This flange carries the output of a robot joint to the next link: 300 N m of torque in an emergency stop and 150 N m of tilting. From the mating face as zero: the next link has a recess of 109 mm diameter, 5 deep, with ten M4 screws on a 97 mm circle. Their captive washers are 8 mm across, and they stay in place, loose, while the links go together. An M2.5 index screw then comes in through the recess's wall, at a height of 2.5 and 11 degrees clockwise of one M4 as seen from the bearing; its tip stands 2 mm into the recess. On the other side, the joint bearing's inner ring has its face at 9.5 and a 20 mm bore. It has eight M8 threads on a 50 mm circle and two 5 mm dowels on that circle, midway between threads and standing 4 mm out. The joint's fixed housing begins at 12, and a 4 mm thick spanner must reach the M4 heads from the side. A 15 mm wire tube passes through the middle. 300 a year, indoors.

The M4 screws stay in the neighbour, so the rim gets ten keyholes: an 8.5 mm round end passes the washer, and a 9 degree twist brings the 4.5 mm slot under it. A 2.6 mm notch in the rim's edge then takes the index screw, which sets the angle before the M4 are tightened. At 5 kN each and a friction of 0.15 they hold 10 x 5000 x 0.15 x 0.0485 = 364 N m.

The rim is 5 mm thick and 108.9 mm across, a close fit in the recess. Only inside 77 mm diameter does it thicken to 9.5 mm, so the spanner has its room. The tilting puts about 20 N/mm on the screw circle, 10 mm outside that step, which gives 20 x 10 x 48.5 / 38.5 / 4.2 = 60 MPa there, well within 6061-T6.

Eight countersunk M8 clamp the hub to the bearing from the mating face, with their heads sunk. A 19.96 mm pilot centres it, and two reamed holes take the dowels. Pilot and two round dowels locate it twice over, so some will bind and need easing.

It is turned from a sawn billet, with the keyholes and holes milled.

The model, in FreeCAD:

```python
"""Large output flange."""

import math
import FreeCAD as App
import Part
from FreeCAD import Vector

CLEAR = {4: 4.5, 8: 9}
SUNK_HEAD = 2.24  # ISO 10642, times the thread
SLIP = 0.04
LEAD, EDGE = 0.5, 0.3  # lead-in chamfer, broken edge
DOWEL_SLIP = 0.02
RACE_STEP = 2.5
FLANGE_DOWEL = 4
UP = Vector(0, 0, 1)


class COUPLING:
    screws = 10
    first = 18
    flange = 5
    play = 0.12
    index = 7
    index_slot = (2.6, 3)


class LARGE:
    flange_r = 54.5
    ring = 97
    screw = 4
    keyhole = 8.5
    twist = 9
    gap = 7
    root_r = 38.5
    bearing = (20, 85, 16)
    out_count = 8
    out_bolts = 50
    out_screw = (8, 20)
    dowel = (5, 12)
    dowels = (50, 32)
    tube_ball = (15, 21, 4)
    hub = COUPLING.flange + gap - RACE_STEP
    pilot_top = hub + 6


def polar(r, angle, z=0):
    return Vector(r * math.cos(math.radians(angle)), r * math.sin(math.radians(angle)), z)


def bolt_circle(count, d, z=0, first=0):
    return [polar(d / 2, first + 360 * k / count, z) for k in range(count)]


def keyhole(j, angle):
    """The screw's head passes the round end; a twist brings it over the slot."""
    r, w = j.ring / 2, CLEAR[j.screw] / 2
    middle, end = angle + j.twist / 2, angle + j.twist
    outline = [
        Part.Arc(polar(r + w, angle), polar(r + w, middle), polar(r + w, end)),
        Part.LineSegment(polar(r + w, end), polar(r - w, end)),
        Part.Arc(polar(r - w, end), polar(r - w, middle), polar(r - w, angle)),
        Part.Arc(polar(r - w, angle), polar(r, angle) + polar(w, angle - 90), polar(r + w, angle)),
    ]
    slot = Part.Face(Part.Wire([c.toShape() for c in outline])).extrude(UP * COUPLING.flange)
    round_end = Part.makeCylinder(j.keyhole / 2, COUPLING.flange, polar(r, end))
    round_end.rotate(polar(r, end), UP, end - 90)  # its seam lies inside the slot
    return slot.fuse(round_end).removeSplitter()


def index_slot(j):
    wide, deep = COUPLING.index_slot
    w = wide / 2
    x = j.flange_r - deep + wide / 4
    outside = j.flange_r + deep
    outline = [
        Part.Arc(Vector(x, w, 0), Vector(x - w, 0, 0), Vector(x, -w, 0)),
        Part.LineSegment(Vector(x, -w, 0), Vector(outside, -w, 0)),
        Part.LineSegment(Vector(outside, -w, 0), Vector(outside, w, 0)),
        Part.LineSegment(Vector(outside, w, 0), Vector(x, w, 0)),
    ]
    slot = Part.Face(Part.Wire([c.toShape() for c in outline])).extrude(UP * COUPLING.flange)
    return slot.rotated(Vector(), UP, COUPLING.index)


def flange_cuts(j):
    cuts = [keyhole(j, COUPLING.first + 360 * k / COUPLING.screws) for k in range(COUPLING.screws)]
    return cuts + [index_slot(j)]


def output_flange_profile(j):
    """On its mating face; its hub bears on the output bearing's inner ring and pilots in it."""
    r, t, pilot, bore = j.flange_r - COUPLING.play / 2, COUPLING.flange, (j.bearing[0] - SLIP) / 2, j.tube_ball[0] / 2
    points = [
        (bore, 0),
        (r - LEAD, 0), (r, LEAD),
        (r, t),
        (j.root_r, t),
        (j.root_r, j.hub - EDGE), (j.root_r - EDGE, j.hub),
        (pilot, j.hub),
        (pilot, j.pilot_top - EDGE), (pilot - EDGE, j.pilot_top),
        (bore, j.pilot_top),
    ]
    # the section stands at the index slot, which takes away the rim's seam
    corners = [polar(x, COUPLING.index, z) for x, z in points]
    return Part.Face(Part.makePolygon(corners + corners[:1]))


def output_flange_holes(j):
    holes = []
    d = j.out_screw[0]
    hole_r, sink_r = CLEAR[d] / 2, SUNK_HEAD * d / 2
    for p in bolt_circle(j.out_count, j.out_bolts):
        holes.append(Part.makeCylinder(hole_r, j.hub, p))
        holes.append(Part.makeCone(sink_r, hole_r, sink_r - hole_r, p))

    # reamed dowel holes, with the drill's core 1 mm deeper
    d, depth = j.dowel[0] + DOWEL_SLIP, FLANGE_DOWEL + 0.5
    core = round(d - 0.2, 1)
    for p in bolt_circle(2, j.dowels[0], j.hub, 180 / j.out_count):
        holes.append(Part.makeCylinder(d / 2, depth, p, -UP))
        holes.append(Part.makeCylinder(core / 2, depth + 1, p, -UP))
    return holes


j = LARGE

result = output_flange_profile(j).revolve(Vector(), UP, 360)
for tool in flange_cuts(j) + output_flange_holes(j):
    result = result.cut(tool)
result = result.removeSplitter()
Part.show(result)
```
